If a drink leaks into a delivery robot's base, water can run off the rear edge of a closed metal plate on to the circuit board 160 mm below, so a small eave must throw it clear behind the board; it carries only its own weight, and 300 are made a year. Taking the board's rear edge as datum, the plate's edge lies 2 to 7 mm in front of it, and two M4 tapped holes in the plate's underside lie 21 mm in front, 160 mm apart. The board is 200 mm wide, and the base's cover limits the eave to 13 mm behind the datum at 115 mm from the middle.

One strip of 1 mm 5052 sheet, laser-cut and bent once, is enough, since nothing loads it.

The flat foot is 20 mm deep and screws up against the plate through two 4.5 mm holes. The bend lies 9 mm in front of the board's rear edge, so the plate's edge overhangs it everywhere and drops fall on the slope rather than into the joint.

From there the sheet runs down 31 mm and back 19 mm. Its tip ends 10 mm behind the board and still 3 mm from the cover at the eave's ends. A width of 230 mm covers the board with 15 mm to spare on each side. The bend has a 1 mm inside radius.

The model, in build123d:

```python
"""Drip eave, drawn in its place in the robot: y runs to the rear, with the board's rear edge at y = 267, and z runs up from the floor, with the plate's underside at z = 246."""

import math
from build123d import *

TOP_Z = 246
EAVE_W, EAVE_T, EAVE_FRONT, EAVE_KNEE, EAVE_TIP, EAVE_SCREW_AT = 230, 1, 238, 258, (277, 215), (80, 246)  # it sheds a leak behind the power board
CLEAR = {3: 3.4, 4: 4.5, 6: 6.6, 8: 9}
SIDES = (1, -1)


def both(points):
    return [(side * x, y) for side in SIDES for x, y in points]


def beside(rows, t):
    """The line that runs t to the right of rows (u, v, radius), with concentric blends."""
    ways = [(Vector(b[:2]) - Vector(a[:2])).normalized() for a, b in zip(rows, rows[1:])]
    out = []
    for (u, v, radius), a, b in zip(rows, [ways[0], *ways], [*ways, ways[-1]]):
        shift = Vector(a.Y + b.Y, -a.X - b.X) * (t / (1 + a.dot(b)))
        out.append((u + shift.X, v + shift.Y, radius and radius + math.copysign(t, a.cross(b).Z)))
    return out


def bent_section(rows, t):
    """Section of bent sheet: rows (u, v, radius) give one face, and the metal lies t to their right."""
    with BuildSketch() as section:
        line = [*rows, *beside(rows, t)[::-1]]
        add(Face(Wire.make_polygon([row[:2] for row in line])))
        for u, v, radius in line:
            if radius:
                fillet(section.vertices().sort_by_distance((u, v, 0))[0], radius)
    return section.sketch


EAVE_SCREWS = both([EAVE_SCREW_AT])
EAVE_ROWS = [(EAVE_FRONT, TOP_Z, 0), (EAVE_KNEE, TOP_Z, 2 * EAVE_T), (*EAVE_TIP, 0)]

with BuildPart() as eave:
    with BuildSketch(Plane.YZ):
        add(bent_section(EAVE_ROWS, EAVE_T))
    extrude(amount=EAVE_W / 2, both=True)
    with Locations([(x, y, TOP_Z) for x, y in EAVE_SCREWS]):
        Cylinder(CLEAR[4] / 2, 4 * EAVE_T, mode=Mode.SUBTRACT)

result = eave.part
```
